- Carries the vacuum chamber of a thin-film coater in the top of its cabinet frame.
- Datum: the chamber's vertical axis. Frame rails, 40 mm square, face it at 186.5 mm left, 212 mm right, 260 mm in front and 233.5 mm behind. A 2 mm deck lies on the rails.
- On the deck stands the chamber's base ring, 350 mm outside and 300 mm inside, with six M8 threads on a 325 mm circle, the first 30° from the left-right axis.
- Feedthroughs hang down inside the ring; the farthest has a 42 mm wide nut at 125 mm radius.
- Hung below: a drip tray by M5 screws at x −169.5 and 195.5, y −3 and 33; two 60 g oscillators by M4 screws at x ±79 and ±121, y 195 (y to the rear).
- Load: chamber 120 kg, and a 55 kg pump stack 508 mm behind the axis.
- 30 a year.

The pump stack decides the strength. It moves the combined weight, 175 × 9.81 = 1,717 N, back by 55 × 508 / 175 = 160 mm, close to the ring's rear edge.

The plate is 8 mm S235, laser-cut, tapped and welded to the rails on all four sides, with its top flush with theirs so that the deck lies flat on both.

- **8 mm thick:** if the rear edge carried everything, it would see 1,717 × 73.5 / (398.5 × 8² / 6) = 30 N/mm². The 2 mm deck alone would see 16 times as much, about 475 N/mm², and yield.
- **300 mm opening:** it equals the ring's bore and passes the farthest feedthrough nut with 4 mm to spare.
- **Six 9 mm holes:** M8 bolts go up through plate and deck into the ring.
- **Threads in the plate:** tray and oscillators are screwed on from below, where no nut could be held above the plate once the deck is on.

The model, in FreeCAD:

```python
"""Chamber plate. About the chamber's axis."""

import math
import FreeCAD as App
import Part
from FreeCAD import Vector

CLEAR = {3: 3.4, 4: 4.5, 5: 5.5, 6: 6.6, 8: 9, 10: 11}
CAB_W = 787
CAB_D = 600
DECK_Z = 1050
SKIN = 1.5
DECK_R = 25
TUBE = 40
FRAME_Y = DECK_R
POST_X = (SKIN + TUBE / 2, CAB_W - SKIN - TUBE / 2)
POST_Y = (FRAME_Y + TUBE / 2, CAB_D - SKIN - TUBE / 2)
CROSS_RAIL_L = POST_Y[1] - POST_Y[0] - TUBE
MID_RAIL_X = 460
CARRY_T = 8
TRAY = (388, 200, 25)
TRAY_AT = (241, 340, 790)
TRAY_SCREW_AT = (13, 18)
CH_PLATE = 20
RING_ID = 300
RING_H = 19
RING_PCD = 325
RING_BOLTS = 6
CH_AT = (228, 325, DECK_Z + RING_H + CH_PLATE)
SENSOR_AT = (100, 75)
OSCILLATOR_Y = 195
OSCILLATOR_PITCH = 42


def span(size, middle=0):
    return middle - size / 2, middle + size / 2


def corners(w, h, x=0, y=0):
    return [(x + i * w / 2, y + j * h / 2) for i, j in ((-1, -1), (1, -1), (1, 1), (-1, 1))]


def polar(r, degrees):
    return r * math.cos(math.radians(degrees)), r * math.sin(math.radians(degrees))


def circle(d, n, start=0):
    return [polar(d / 2, start + 360 * k / n) for k in range(n)]


def block(x, y, z):
    return Part.makeBox(x[1] - x[0], y[1] - y[0], z[1] - z[0], Vector(x[0], y[0], z[0]))


def pegs(d, points, a, b):
    """Cylinders at points, from a to b along z."""
    return [Part.makeCylinder(d / 2, b - a, Vector(x, y, a)) for x, y in points]


TRAY_SCREWS = corners(TRAY[0] + 2 * (SKIN - TRAY_SCREW_AT[0]), 2 * TRAY_SCREW_AT[1], TRAY_AT[0] - CH_AT[0], TRAY_AT[1] - CH_AT[1])
OSCILLATOR_SCREWS = [(x, OSCILLATOR_Y) for side in (-1, 1) for x in span(OSCILLATOR_PITCH, side * SENSOR_AT[0])]
RING_BOLTS_AT = circle(RING_PCD, RING_BOLTS, 30)

plate = block((POST_X[0] + TUBE / 2 - CH_AT[0], MID_RAIL_X - TUBE / 2 - CH_AT[0]), span(CROSS_RAIL_L, sum(POST_Y) / 2 - CH_AT[1]), (0, CARRY_T))
holes = pegs(RING_ID, [(0, 0)], 0, CARRY_T)
holes += pegs(CLEAR[8], RING_BOLTS_AT, 0, CARRY_T)
holes += pegs(5, TRAY_SCREWS, 0, CARRY_T)
holes += pegs(4, OSCILLATOR_SCREWS, 0, CARRY_T)

result = plate.cut(holes)
Part.show(result)
```
